This part carries the battery of an indoor delivery robot and closes the hatch that it comes out through, downward, in one piece with its load.

Datum: the hatch's centre, on the underside of the 6 mm bottom plate. The opening is 198 mm long and 144 wide, with a notch 54 mm wide in each long side that reaches out to 96 mm from the centre. Threads M5 wait in the plate at ±48 along and ±86 across.

The battery is 190 x 140 x 80 mm and lies on 3 mm of foam, 180 mm long and 130 wide. A strap over it has feet 50 mm wide that reach 94 mm out, with M5 holes at ±15 along and ±85 across. Everything together weighs about 4.3 kg. Allow 5 g for sills, so 210 N.

Keep within 8 mm below the plate, heads included, for ground clearance. 800 a year.

I make it from 2 mm DC01, laser cut, folded twice and zinc plated. No press tool is worth it at 800 a year.

The floor lies under the bottom plate, and a 20 mm lip at each end stands up through the hatch. The lips hold the battery endways with 0.5 mm of play each, and clear the opening by 1.5 mm.

Across the hatch the floor widens into two tabs, 120 mm broad, that reach 100 mm from the centre. They take the four M5 screws and, inside the notches, four holes for clinched studs that hold the strap. The strap can thus be fitted on the bench.

With the full load on the foam's 130 mm, midway between the screw rows, and counting only the tabs' width, bending is 210 x (172/4 - 130/8)/(120 x 2²/6) = 70 MPa, which mild sheet stands easily. The tray and its screw heads reach about 5 mm below the plate.

The part in build123d (millimetres):

```python
"""Battery tray. x runs along the hatch and y across it; z = 0 is the underside of the tray's floor, 2 mm below the datum."""

import math
from build123d import *

SIDES = (-1, 1)  # left, right
CLEAR = {2: 2.4, 3: 3.4, 4: 4.5, 5: 5.5, 6: 6.6, 8: 9}  # clearance holes by thread
STUD_D = 5


def pairs(*points):
    """Each point and its mirror image across y = 0."""
    return [(x, side * y) for x, y in points for side in SIDES]


def fours(x, y):
    return pairs((-x, y), (x, y))


BATTERY = (190, 140, 80)
TRAY_T = 2
TRAY_LIP = 20
STRAP_STUDS = fours(15, 85)
TRAY_TAB = (60, 100)
TRAY_SCREWS = fours(48, 86)


def tan(degrees):
    return math.tan(math.radians(degrees))


def level(z):
    return Plane.XY.offset(z)


def outline(points, radii=0):
    """A polygon with one corner radius, or with one for each corner."""
    with BuildSketch() as shape:
        with BuildLine():
            Polyline(*points, close=True)
        make_face()
        for point, r in zip(points, radii if isinstance(radii, (tuple, list)) else [radii] * len(points)):
            if r:
                fillet(shape.vertices().sort_by_distance((*point, 0))[0], r)
    face = shape.sketch.face()
    return face if face.normal_at().Z > 0 else -face


def symmetric(points, radii):
    """An outline from its half at +y."""
    return outline([*points, *[(x, -y) for x, y in reversed(points)]], (*radii, *reversed(radii)))


def grown(shape, by):
    with BuildSketch() as wider:
        add(shape)
        if by:
            offset(amount=by)
    return wider.sketch.face()


def prism(shape, plane, depth, draft=0):
    """The shape drawn out along the plane's normal, or against it; it narrows by the draft, and flares if that is negative."""
    if draft < 0:
        return prism(grown(shape, abs(depth) * tan(-draft)), plane.offset(depth), -depth, -draft)
    face = (plane * shape).face()
    with BuildPart() as body:
        extrude(face if depth > 0 else -face, amount=abs(depth), taper=draft)
    return body.part


def folded(points, t, r):
    """The section of a folded sheet: points run along its middle, with bends of inner radius r."""
    ways = [(Vector(b) - Vector(a)).normalized() for a, b in zip(points, points[1:])]
    lefts = [Vector(-w.Y, w.X) * (t / 2) for w in ways]
    shifts = [lefts[0], *((a + b) / (1 + a.dot(b) / a.dot(a)) for a, b in zip(lefts, lefts[1:])), lefts[-1]]
    turns = [a.cross(b).Z > 0 for a, b in zip(ways, ways[1:])]
    left, right = ([tuple(Vector(p) + s * way)[:2] for p, s in zip(points, shifts)] for way in (1, -1))
    return outline(left + right[::-1], [0, *(r if k else r + t for k in turns), 0, 0, *(r + t if k else r for k in reversed(turns)), 0])


TRAY_WALL = BATTERY[0] / 2 + 0.5 + TRAY_T / 2
TRAY_FOLD = [(-TRAY_WALL, TRAY_LIP), (-TRAY_WALL, TRAY_T / 2), (TRAY_WALL, TRAY_T / 2), (TRAY_WALL, TRAY_LIP)]

x, y, (tab, reach) = TRAY_WALL + 5, BATTERY[1] / 2, TRAY_TAB
with BuildPart() as tray:
    with BuildSketch(Plane.XZ):
        add(folded(TRAY_FOLD, TRAY_T, TRAY_T))
    extrude(amount=reach, both=True)
    half = [(-x, y), (-tab, y), (-tab, reach), (tab, reach), (tab, y), (x, y)]
    add(prism(symmetric(half, (0, 5, 8, 8, 5, 0)), level(0), TRAY_LIP), mode=Mode.INTERSECT)
    with Locations(*TRAY_SCREWS):
        Hole(CLEAR[5] / 2)
    with Locations(*STRAP_STUDS):
        Hole(STUD_D / 2)

result = tray.part
```
